A disposable filter unit needs a loose cover that keeps dust and drips out of the sample while it is being filtered.

The vessel's top is a collar, 64.5 mm outside and 62.1 mm inside. This bore is 3.2 mm deep and then narrows to about 59.5 mm. The sample drops at up to 20 ml/s, and the same volume of air must get in, or a vacuum builds up above the liquid. The user should see the level without lifting the cover, and lift it with two fingers when needed.

It carries no load but its own weight. It is delivered sterile, used once at 5 to 40 °C, and never autoclaved. 1,000 a year.

Seeing the sample calls for a clear plastic. Polystyrene is clear and stiff, and without autoclaving its low heat resistance does not matter. The cover is injection moulded with walls of 1 to 1.2 mm; only the ring below it tapers, to 0.8 mm at its lower edge.

A ring below the plate, 61.7 mm across, centres it in the collar with 0.2 mm of play all round. It is 3 mm long and stops short of the narrower bore.

Flat on the collar, the plate could close off the air. Three small ribs therefore hold it 0.4 mm up. Air turns in under the edge and passes the ring through about 39 mm², where 20 ml/s moves at only 0.5 m/s. The turn also keeps falling dust out.

The plate is 66 mm across and overhangs the collar by 0.75 mm, enough for fingertips to lift it. Its centre is dished 1 mm.

The model, in build123d:

```python
"""Unit cover."""

from build123d import *

UNIT_WALL = 1.2
COLLAR_D = 64.5
UNIT_COVER_D = 66
COVER_RIB = 0.4


def shape(points, plane=Plane.XY):
    """A polygon; a third number rounds that corner."""
    with BuildSketch(plane) as s:
        Polygon(*[p[:2] for p in points], align=None)
        for x, y, r in (p for p in points if len(p) == 3):
            fillet(s.vertices().sort_by_distance((x, y, 0))[0], r)
    return s.sketch


def profile(points):
    """The half section of a round piece, from (diameter, z) points."""
    return shape([(d / 2, *rest) for d, *rest in points], Plane.XZ)


def band(inner, outer, z0, z1):
    """The half section of a ring or groove."""
    return profile([(inner, z0), (outer, z0), (outer, z1), (inner, z1)])


w, plug, dish = UNIT_WALL, COLLAR_D - 2 * UNIT_WALL - 0.4, 42
with BuildPart() as p:
    revolve(profile([(0, w - 1), (dish - 2, w - 1, 0.5), (dish, w), (UNIT_COVER_D, w, 0.6), (UNIT_COVER_D, 0), (plug, 0), (plug - 0.4, -3),
                     (plug - 2, -3), (plug - 2, 0, 0.4), (dish + 1, 0, 0.5), (dish - 1, -1), (0, -1)]), Axis.Z)
    with PolarLocations(0, 3, 60):  # it rests on three ribs, so that air comes in
        add(revolve(band(plug - 1, COLLAR_D, -COVER_RIB, 0), Axis.Z, 4, mode=Mode.PRIVATE))

result = p.part
```
